Requirements for the fixing points of an exchangeable tool frame on a field robot, four to a robot and 40 a year:
- The frame's side tube, 50 high, rests on the robot's deck. The lug is welded to the deck beside it.
- An M8 bolt goes through the tube level, 25 above the deck. The gap from tube to lug is 3, filled by a shim.
- The frame may sit up to 3 forward or back of its nominal place, and must still bolt up.
- The deck carries the weight. The lug stops the frame from sliding or lifting: if the tool hits a stump, the drive pushes with 1,500 N along the robot, and two lugs may take all of it.
- The frame is lowered in from above by hand, so nothing should stand higher than the tube.

I make it a plain upright plate, 36 wide and 4 thick, laser cut from S235 and tumbled.

The worst push is 750 N along the plate, 25 mm above the weld. That is 19 N·m on a section modulus of 4 × 36² / 6 = 864 mm³, or 22 MPa, so the plate needs no gusset.

The bolt hole is a level slot, 9 wide, with 6 mm between its end centres. That takes up the 3 mm either way, and the bolt's clamping keeps the frame from creeping along it. Across the robot no slot is needed, since the shim fills that gap. The shim reaches down to the deck, so the lug is welded along its outer face and its ends only, with no bead on the tube's side. A fillet with a leg of 2, as thick as the deck's sheet, has a throat of 1.4, and along the outer face alone it takes the push at 62 MPa.

The plate is 44 high and ends 6 mm below the tube's top. Its upper corners have a radius of 6, because the frame and the hands that lower it come past them.

CAD program (CadQuery, mm):

```python
"""Module lug, drawn about the middle of its slot, 25 above the deck: x runs along the robot, y up, and z away from the tube."""

import cadquery as cq

CLEAR = {4: 4.5, 6: 6.6, 8: 9, 10: 11}  # clearance holes
MODULE = (30, 50, 1.5)
LUG_T = 4
LUG_W, LUG_PLAY = 36, 3  # the frame drops in with this play all round: the slot takes it up along the robot, and shims fill it at the sides

lug = (
    cq.Workplane("XY", origin=(0, -MODULE[1] / 2, 0))
    .box(LUG_W, MODULE[1] - 6, LUG_T, centered=(True, False, False))
    .edges("|Z and >Y")
    .fillet(6)
    .faces(">Z")
    .workplane(origin=(0, 0, 0))
    .slot2D(2 * LUG_PLAY + CLEAR[8], CLEAR[8])
    .cutThruAll()
)

result = lug
```
